The fixed core of a quadcopter's outrunner motor stands on an 8 mm thick arm, whose top face is z = 0, over a 10 mm centre hole and four 4.3 mm holes on a 30 mm circle, at 45° to the arm, which runs toward -x; M4 × 14 screws come up through these four. It carries a stator of 17 mm bore from z = 9 to 23, and two 6 × 13 × 5 mm bearings at z = 1 to 6 and 18 to 23, the upper one free to slide on a spring washer 12.6 mm across and 0.8 mm high; a spacer 8 mm across turns with the shaft between them; coils hang down to z = 7 outside radius 11, the turning bell is 44.4 mm inside from z = 5.5 up, and three 2.8 mm wires must leave side by side along the arm without touching it. The shaft pulls the lower bearing up with 35 N (20 N of thrust and 15 N from the spring washer), the stator's torque reaches 0.45 N m, the air is dry, and 800 are needed a year.

Two bearings and a stator must share one axis, so this is a turned part, with its legs milled afterwards. I use aluminium 7075-T6 because its M4 threads are only 6 mm deep and must stand refitting.

The bore carries the thrust. The lower bearing goes in from below against a shoulder at z = 6, where the bore narrows from 13.02 to 10 mm, so the 35 N presses the bearing onto metal. A second shoulder at z = 17.2 supports the spring washer. The seats are 0.02 mm over the bearings: the upper one slides, and the lower one is bonded.

The column is 16.96 mm across, which leaves a glue film inside the stator and a 2 mm wall round the upper bearing.

Four legs, 8 mm wide and 6 mm thick, stay 1 mm under the coils and reach 38.4 mm across, inside the bell. At 15 mm radius each screw takes 7.5 N from the torque. Between two legs a bridge with a tunnel 9.6 by 4.2 mm keeps the wires down, clear of the bell. Shaking wires would chafe through on sharp edges and short the motor in flight, so both mouths of the tunnel and the upper edge of the window before it are rounded to 0.4 mm. The ledge between the window and the hub is 0.5 mm wide, and has no room for more. The tunnel's upper corners have the window's radius of 1.6 mm, so that the rounding runs on round them.

The model, in build123d:

```python
"""Motor base."""

import math
from build123d import *

LEAD_IN = 0.3
MOTOR_PCD = 30
BEARING_D = 13
BEARING_W = 5
STATOR_H = 14
STATOR_BORE = 17
STATOR_Z = 9
STATOR_TOP = STATOR_Z + STATOR_H
BASE_D, BASE_T, BASE_LEG_W, BASE_HUB_D, BASE_BORE, LOWER_BEARING_Z = 39, 6, 8, 20, 10, 1
BRIDGE_FROM, WIRE_TUNNEL = 16.8, (9.6, 4.2)  # a bridge between two legs keeps the phase wires down, 1.3 under the bell at the least
GLUE_GAP, BEARING_GAP = 0.04, 0.02  # the lower outer ring is set in retaining compound; the upper one slides
WAVE_H = 0.8
WINDOW_R = 1.6
WIRE_ROUND = 0.4  # on the edges that the phase wires touch; the ledge between window and hub is 0.5 wide


def polar(radius, angle):
    return radius * math.cos(math.radians(angle)), radius * math.sin(math.radians(angle))


def outline(corners, plane=Plane.XY):
    """A closed sketch through corners (x, y, radius)."""
    bends = []
    for before, (x, y, r), after in zip(corners[-1:] + corners[:-1], corners, corners[1:] + corners[:1]):
        at = Vector(x, y)
        back, ahead = (Vector(*before[:2]) - at).normalized(), (Vector(*after[:2]) - at).normalized()
        half = math.radians(back.get_angle(ahead)) / 2
        crown = at + (back + ahead).normalized() * (r / math.sin(half) - r) if r else None
        bends.append((at + back * (r / math.tan(half)), crown, at + ahead * (r / math.tan(half))))
    with BuildSketch(plane) as sketch:
        with BuildLine():
            for (start, crown, end), (following, _, _) in zip(bends, bends[1:] + bends[:1]):
                if crown:
                    ThreePointArc(start, crown, end)
                if (following - end).length > 1e-6:
                    Line(end, following)
        make_face()
    return sketch.sketch


def section(corners):
    """The half section (radius, z, corner radius) of a round piece about z."""
    return outline([(*c, 0)[:3] for c in corners], Plane.XZ)


def holes(places, d):
    with BuildSketch() as sketch:
        with Locations(*places):
            Circle(d / 2)
    return sketch.sketch


def sector(inner, outer, angle):
    """A piece of a ring, centred on +x."""
    with BuildSketch() as sketch:
        Circle(outer)
        Circle(inner, mode=Mode.SUBTRACT)
        Polygon((0, 0), polar(2 * outer, -angle / 2), polar(2 * outer, angle / 2), align=None, mode=Mode.INTERSECT)
    return sketch.sketch


MOTOR_HOLES = [polar(MOTOR_PCD / 2, 45 + 90 * k) for k in range(4)]
UPPER_BEARING_Z = STATOR_TOP - BEARING_W
COLUMN_D, BEARING_SEAT = STATOR_BORE - GLUE_GAP, BEARING_D + BEARING_GAP
SPACER_Z = LOWER_BEARING_Z + BEARING_W
WAVE_Z = UPPER_BEARING_Z - WAVE_H
BASE_REACH, BASE_WAIST = BASE_D / 2 - 0.3, BASE_HUB_D / 2 + 0.5


def wire_window():
    with BuildSketch() as window:
        add(sector(BASE_WAIST, BRIDGE_FROM, 90), rotation=180)
        for turn in (45, 135):
            Rectangle(BASE_D, BASE_LEG_W, rotation=turn, mode=Mode.SUBTRACT)
        fillet(window.vertices(), WINDOW_R)
    return window.sketch


def base_plan():
    """The base's four legs, and toward -x the bridge under which the phase wires leave."""
    with BuildSketch() as plan:
        Circle(BASE_WAIST)
        for turn in (45, 135):
            SlotOverall(2 * BASE_REACH, BASE_LEG_W, rotation=turn)
        fillet([v for v in plan.vertices() if abs(math.hypot(v.X, v.Y) - BASE_WAIST) < 0.01 and min(abs(v.X), abs(v.Y)) > 0.01], 3.5)
        add(sector(BASE_WAIST - 1, BASE_REACH, 90), rotation=180)
        add(wire_window(), mode=Mode.SUBTRACT)
    return plan.sketch


seat, c = BEARING_SEAT / 2, LEAD_IN
with BuildPart() as base:
    extrude(base_plan(), BASE_T)
    fillet(base.faces().sort_by(Axis.Z)[-1].inner_wires()[0].edges(), WIRE_ROUND)  # the window's upper edge
    revolve(section([(0, BASE_T), (BASE_HUB_D / 2, BASE_T), (BASE_HUB_D / 2, STATOR_Z), (COLUMN_D / 2, STATOR_Z), (COLUMN_D / 2, STATOR_TOP - c),
                     (COLUMN_D / 2 - c, STATOR_TOP), (0, STATOR_TOP)]), Axis.Z)
    revolve(section([(0, 0), (seat + c, 0), (seat, c), (seat, SPACER_Z), (BASE_BORE / 2, SPACER_Z), (BASE_BORE / 2, WAVE_Z),
                     (seat, WAVE_Z), (seat, STATOR_TOP - c), (seat + c, STATOR_TOP), (0, STATOR_TOP)]), Axis.Z, mode=Mode.SUBTRACT)
    with BuildSketch(Plane.YZ.offset(-BASE_D / 2)):
        RectangleRounded(WIRE_TUNNEL[0], 2 * WIRE_TUNNEL[1], WINDOW_R)  # its lower half is under the base
    extrude(amount=BASE_D / 2 - BRIDGE_FROM + WINDOW_R, mode=Mode.SUBTRACT)
    mouths = [e for e in base.edges() for p in [e @ 0.5] if abs(p.Y) < WIRE_TUNNEL[0] / 2 + 0.01 and 0.01 < p.Z < WIRE_TUNNEL[1] + 0.01
              and min(abs(math.hypot(p.X, p.Y) - r) for r in (BRIDGE_FROM, BASE_REACH)) < 0.01]
    fillet(mouths, WIRE_ROUND)
    extrude(holes(MOTOR_HOLES, 4), BASE_T, mode=Mode.SUBTRACT)

result = base.part
```
